A toy robot's black face mask has windows for two eyes and a smile. This part brings the light of the main board's lamps to them evenly and carries that board. One per robot, 200,000 a year.

Datum: the middle of the face, z outward.

- The mask's front follows a 370 mm radius in plan, 1.8 mm behind z = 0 at the middle; the mask is 1.1 mm thick. Eye windows: rings of 21.4 mm outside diameter, 2.6 mm stroke, at x = ±20.6, y = 5, each split by a level 1.8 mm bar. Smile: the part below y = −11.8 of a 20.6 mm ring, same stroke, centred at y = −8.4.
- The mask's flange ends at z = −6.9. Behind it the body shells leave a groove 1.4 mm deep, 89.3 mm wide, with round ends, centred at y = −0.45. It is 53.1 mm high where the round ends begin and 53.7 mm at the middle.
- Main board: 64 mm wide and 26 mm high, centred at y = −7, so its upper edge lies at y = 6; front at z = −15.5, two screw holes at x = ±28, y = −7, for 2.3 × 6 mm tapping screws.

Dark bars and bright spots in the eyes are the faults to avoid.

Light must fill narrow windows that lie several millimetres in front of the lamps. I use milky polycarbonate: it spreads the light and is tough enough to take the board's screws, if their pilots and posts are wide enough. It is injection moulded.

The base is a 1.1 mm plate, 89 mm wide, whose edge lies in the shells' groove behind the mask. No fastener is needed.

From its front rise ribs in the shape of the eyes and the smile, 0.1 mm smaller all round than the windows. They follow the face's curve and end 2.0 mm behind it, just 0.2 mm below the mask's front. The light therefore leaves at the surface of the mask and not at the bottom of a slot. The ribs taper by 1° to leave the mould, which widens the 0.1 mm gap round them to almost 0.2 mm at the tip.

Two 5.75 mm posts behind the plate hold the board 7.5 mm away, which gives each lamp's light room to spread. But the board ends at y = 6 and the eyes reach up to y = 15.7, so no lamp can stand behind their upper halves. Each eye needs a small lamp at the middle of its ring, y = 5, equally far from all of it; with a lower lamp the top of the eye stays dimmer. The posts' tapered pilots stop at the plate, so no hole shows in front.

Polycarbonate tends to crack round a tight screw: for a 2.3 mm thread it wants a pilot of 0.85 × 2.3 = 1.96 mm and a post of 2.5 × 2.3 = 5.75 mm. With the proportions for ABS, 1.85 mm and 4.7 mm, the pilot would be 0.11 mm too tight and the post 1.05 mm too thin. The pilots narrow by 0.06 mm over the 3 mm that the screw's full thread reaches into the post, so I make them 2.02 mm at the mouth. The posts' walls are about 2 mm thick, so the plate may sink a little in front of them; the black mask hides that.

The part in FreeCAD (millimetres):

```python
"""Light box. A translucent plate whose ribs carry the lamps' light into the mask's windows, with the main board's posts behind"""

import math
import FreeCAD as App
import Part
from FreeCAD import Vector

PILOT = 2.02  # at the mouth; 1.96 where the screw's full thread ends, as polycarbonate wants
BOSS_D = 5.75  # 2.5 times the screw's thread, for polycarbonate
FACE_R = 370
VISOR_W, VISOR_H, RIM_DEPTH, FLANGE_T, FLANGE_LAP = 87.6, 51.4, 4.7, 1.1, 1
EYE_X, EYE_UP, EYE_D, EYE_GAP, STROKE = 20.6, 5, 21.4, 1.8, 2.6  # on the face, from its middle
MASK_BACK = 1.8
MOUTH_UP, MOUTH_D, MOUTH_END = -8.4, 20.6, -11.8
MAIN_BOARD_AT = (0, -7, -15.5)
MAIN_BOARD_HOLES = 56


def slope(degrees):
    return math.tan(math.radians(degrees))


def peg(d, root, tip, at=(0, 0), draft=0.6):
    """A boss or a cored hole: d across at height tip, and wider by its draft toward root."""
    h = abs(tip - root)
    return Part.makeCone(d / 2 + h * slope(draft), d / 2, h, Vector(*at, root), Vector(0, 0, tip - root))


def pilot(mouth, floor, at=(0, 0)):
    """The tapered hole in which a screw cuts its thread."""
    return peg(PILOT - 2 * abs(floor - mouth) * slope(0.55), mouth, floor, at, 0.55)


def face_front(back=0.0):
    """All that lies in front of the face's curve, set back by so much; in the face's frame."""
    edge = math.sqrt(FACE_R ** 2 - 60 ** 2) - FACE_R - back
    left, right = Vector(-60, -45, edge), Vector(60, -45, edge)
    arc = Part.Arc(left, Vector(0, -45, -back), right).toShape()
    lines = Part.makePolygon([right, Vector(60, -45, 30), Vector(-60, -45, 30), left])
    return Part.Face(Part.Wire([arc, *lines.Edges])).extrude(Vector(0, 90, 0))


def visor_outline(more, root, tip):
    """The visor's outline, larger by more, from root to tip in the face's frame. Its long sides swell by the body shells' draft."""
    r, x = VISOR_H / 2 + more, (VISOR_W - VISOR_H) / 2
    top, right, left = r + x * slope(1), Vector(x + r, 0, root), Vector(-x - r, 0, root)
    upper, lower = ([Vector(-x, way * r, root), Vector(0, way * top, root), Vector(x, way * r, root)] for way in (1, -1))
    wire = Part.Wire([
        *Part.makePolygon(upper).Edges,
        Part.Arc(upper[2], right, lower[2]).toShape(),
        *Part.makePolygon(lower[::-1]).Edges,
        Part.Arc(lower[0], left, upper[0]).toShape(),
    ])
    return Part.Face(wire).extrude(Vector(0, 0, tip - root))


STACK_BACK = RIM_DEPTH + 3 * FLANGE_T  # visor, mask and light box lie flange on flange behind the rim


def face_lines(more, root, height, draft):
    """The two split rings and the smile, wider all round by more at root, and narrower by their draft toward the top."""
    inset = height * slope(draft)

    def ring(d, x, y):
        outer, inner = d / 2 + more, d / 2 - STROKE - more
        at = Vector(x, y, root)
        return Part.makeCone(outer, outer - inset, height, at).cut(Part.makeCone(inner, inner + inset, height, at))

    def gap(low, high):
        x, top = -50, root + height
        profile = Part.makePolygon([
            Vector(x, low, root),
            Vector(x, high, root),
            Vector(x, high + inset, top),
            Vector(x, low - inset, top),
            Vector(x, low, root),
        ])
        return Part.Face(profile).extrude(Vector(100, 0, 0))

    smile = ring(MOUTH_D, 0, MOUTH_UP).cut(gap(MOUTH_END + more, MOUTH_END + more + 30))
    half_gap = EYE_GAP / 2 - more
    eye_gap = gap(EYE_UP - half_gap, EYE_UP + half_gap)
    eyes = [ring(EYE_D, x, EYE_UP).cut(eye_gap) for x in (EYE_X, -EYE_X)]
    return [smile, *eyes]


front = FLANGE_T - STACK_BACK
_, board_y, board_z = MAIN_BOARD_AT
posts = [(way * MAIN_BOARD_HOLES / 2, board_y) for way in (1, -1)]

mask_space = face_front(MASK_BACK + 0.2)
ribs = [line.cut(mask_space) for line in face_lines(-0.1, front, 6, 1)]
box = visor_outline(FLANGE_LAP - 0.3, -STACK_BACK, front).translated(Vector(0, -0.45, 0))
box = box.multiFuse(ribs + [peg(BOSS_D, -STACK_BACK, board_z, at) for at in posts]).removeSplitter()
for at in posts:
    box = box.cut(pilot(board_z, -STACK_BACK, at))

result = box
Part.show(result)
```
